Motors leave us with a bare shaft, a fitted key and an exposed oil seal. Give them a cover that stays on in transport and that the fitter pulls off by hand and throws in the recycling.

From the mounting face forward: the seal's housing is 29 mm across and ends at 3.5 mm. The shaft is 15 mm across up to 5 mm, narrows to 14 mm at 6 mm, and ends at 30 mm. The key is 5 mm wide, covers the last 20 mm, and its top stands 9 mm from the axis.

The cover must not press on the seal or mark the ground shaft. It sees only handling knocks and dust. Price matters most here; we need 50,000 a year.

Soft polyethylene stretches over the shaft, can't scratch it and is cheap to mould, so one LDPE piece does the job with no fastener.

The bore tapers by 0.5° a side, which the mould needs anyway. It is about 14.2 mm near the mouth and 13.7 mm at the shaft's tip, so the cap slides on easily and grips over the outer part of the shaft. The mouth is opened to 15.6 mm for 1.5 mm and then tapers in, to clear the 15 mm journal.

A hollow rib covers the key. Its outside is 12 mm from the axis, with room above the key's 9 mm, so the cap doesn't hang on the key. A 29 mm brim covers the seal's housing and stops 0.2 mm short of it. The brim is 1.2 mm thick at its edge and 0.9 mm inside. The mould parts under it. It is no wider than the seal's housing, so fingers can't get behind it: the fitter pulls by the sleeve and its rib, which stand 26 mm out of the brim.

CAD program (CadQuery, mm):

```python
"""Shaft cap. Covers shaft, key and seal until the motor is fitted; its tapering bore grips the shaft's end.

z = 0 is the brim's underside, 3.7 mm forward of the mounting face; z points to the shaft's tip.
"""

from math import radians, tan
import cadquery as cq

NOSE_H = 3.5
SHAFT_D = 14
SHAFT_TIP = 30
KEY_W = 5
CAP_AT, CAP_D, CAP_BRIM_D, CAP_RIB, CAP_WALL, CAP_DRAFT = NOSE_H + 0.2, 17.2, 29, 12, 1.2, 0.5
CAP_MOUTH_D, CAP_MOUTH_L = 15.6, 1.5  # clears the journal behind the shaft's shoulder


def slope(angle):
    return tan(radians(angle))


def drafted(outline, height, angle):
    """A prism that narrows from z = 0 to z = height, as a die or mould wants it."""
    return cq.Workplane("XY").placeSketch(outline).extrude(height, taper=angle)


def keyhole(across, rib_top, rib_width, corner):
    return (
        cq.Sketch()
        .circle(across / 2)
        .push([(rib_top / 2, 0)])
        .rect(rib_top, rib_width)
        .reset()
        .clean()
        .vertices()
        .fillet(corner)
        .reset()
    )


depth = SHAFT_TIP - CAP_AT
flare = depth * slope(CAP_DRAFT)

brim = (
    cq.Workplane("XY")
    .circle(CAP_BRIM_D / 2)
    .extrude(CAP_WALL)
    .cut(cq.Workplane("XY", origin=(0, 0, CAP_WALL - 0.3)).circle(CAP_BRIM_D / 2 - 1.2).extrude(0.3))
)
cap = brim.union(drafted(keyhole(CAP_D, CAP_RIB, KEY_W + 2 * CAP_WALL, 1), depth + CAP_WALL, CAP_DRAFT))

reach = CAP_BRIM_D / 2 - 1.5
root = cq.selectors.BoxSelector(
    (-reach, -reach, CAP_WALL - 0.4), (reach, reach, CAP_WALL - 0.2), boundingbox=True
)
cap = cap.edges(root).fillet(CAP_WALL)
cap = cap.faces(">Z").edges().fillet(0.8)

bore = drafted(
    keyhole(SHAFT_D + 2 * flare - 0.3, CAP_RIB - CAP_WALL, KEY_W + 2 * flare + 0.1, 0.4), depth, CAP_DRAFT
)
mouth = (
    cq.Workplane("XZ")
    .polyline([
        (0, 0),
        (CAP_MOUTH_D / 2 + 0.05, 0),
        (CAP_MOUTH_D / 2, CAP_MOUTH_L),
        (SHAFT_D / 2, 2 * CAP_MOUTH_L),
        (0, 2 * CAP_MOUTH_L),
    ])
    .close()
    .revolve(360, (0, 0, 0), (0, 1, 0))
)

result = cap.cut(bore).cut(mouth)
```
